The roll axis of a robot's forearm is driven by a toothed belt, HTD 5M and 9 mm wide, from a 24-tooth motor pulley with a flange on each side. The driven pulley must turn at two thirds of the motor's speed and pass on 2.9 N m at peak. It sits on the end of a hollow shaft, 34.94 mm across, with a flat 1 mm deep for a set screw. Take the rear face of the shaft's ball bearing as z = 0. The inner ring there is 38.8 mm across and turns; the outer ring, flush with it, stands still. The flat reaches from z = 1 to 9, the belt runs from z = 10 to 19, and the shaft ends at z = 20. Cables pass 40 mm from the axis. The place is dry and closed. 300 a year.

Two thirds of the speed of 24 teeth means 36 teeth, which gives an outside diameter of 36 × 5/π − 1.14 = 56.2 mm. I turn the pulley from 6061 bar and mill the 36 round-bottomed grooves. Where the grooves meet the outside, their edges are rounded to 0.4 mm, to suit the rounded roots of the belt's teeth; sharp edges would cut into them.

The teeth are 11 mm wide, from z = 9 to 20, so the belt has 1 mm to spare on each side. One flange, 62 mm across, keeps the belt off the bearing wall; the open side lets it slip on, and the motor pulley's two flanges keep it from running off. The flange stays 9 mm from the cables.

The first 1.5 mm of the hub is only 39 mm across, so it touches the turning inner ring and clears the standing one. Then the hub steps up to 47 mm. That gives a 6 mm wall for an M4 set screw at z = 4.5, over the flat. At peak the screw sees 2.9 ÷ 0.0165 = 176 N.

The part in CadQuery (millimetres):

```python
"""J4 pulley."""

import math
import cadquery as cq

LEAD = 0.5
BELT_PITCH = 5
PITCH_LINE = 0.57
GROOVE_W = 3.2
GROOVE_DEEP = 2.2
GROOVE_EDGE_R = 0.4  # clears the rounded roots of the belt's teeth
J4_PULLEY_TEETH = 36
TEETH_W = 11
FLANGE_T = 1.5
FLANGE_PROUD = 3
PULLEY_Z = 6
J4_BEARING = (35, 47, 7)
SHAFT_D = 38
J4_HUB_D = 47


def pulley_radius(teeth):
    return teeth * BELT_PITCH / (2 * math.pi) - PITCH_LINE


def grooved(teeth, z):
    """The round-bottomed grooves of a toothed pulley."""
    inner = pulley_radius(teeth) - GROOVE_DEEP + GROOVE_W / 2
    return (
        cq.Workplane("XY", origin=(0, 0, z))
        .polarArray(inner + 2, 0, 360, teeth)
        .slot2D(4 + GROOVE_W, GROOVE_W)
        .extrude(TEETH_W)
    )


J4_PULLEY_L = 2 * FLANGE_T + PULLEY_Z + TEETH_W
J4_PULLEY_TAP = 4


def shaft_outline(*steps):
    """The outside of a turned piece from steps of (diameter, from, to), with a chamfer at each end."""
    points = [(d / 2, z) for d, *ends in steps for z in ends]
    (r0, z0), (r1, z1) = points[0], points[-1]
    return [(r0 - LEAD, z0), (r0, z0 + LEAD), *points[1:-1], (r1, z1 - LEAD), (r1 - LEAD, z1)]


def bore_outline(d, z0, z1):
    """The inside of a turned piece, likewise."""
    r = d / 2
    return [(r + LEAD, z0), (r, z0 + LEAD), (r, z1 - LEAD), (r + LEAD, z1)]


def pulley_steps(teeth, start):
    d = 2 * pulley_radius(teeth)
    return (round(d + 2 * FLANGE_PROUD), start, start + FLANGE_T), (d, start + FLANGE_T, start + FLANGE_T + TEETH_W)


outside = shaft_outline(
    (SHAFT_D + 1, 0, 1.5),
    (J4_HUB_D, 1.5, PULLEY_Z + FLANGE_T),
    *pulley_steps(J4_PULLEY_TEETH, PULLEY_Z + FLANGE_T),
)
inside = bore_outline(J4_BEARING[0], 0, J4_PULLEY_L)

pulley = (
    cq.Workplane("XZ")
    .polyline([*outside, *inside[::-1]])
    .close()
    .revolve(360, (0, 0, 0), (0, 1, 0))
    .cut(grooved(J4_PULLEY_TEETH, J4_PULLEY_L - TEETH_W))
)

# the grooves' edges at the outside
pulley = (
    pulley.edges("|Z")
    .filter(lambda e: abs(math.hypot(e.Center().x, e.Center().y) - pulley_radius(J4_PULLEY_TEETH)) < 0.1)
    .fillet(GROOVE_EDGE_R)
)

tap = cq.Workplane("YZ", origin=(0, 0, 4.5)).circle(J4_PULLEY_TAP / 2).extrude(J4_HUB_D / 2 + 1)
result = pulley.cut(tap)
```
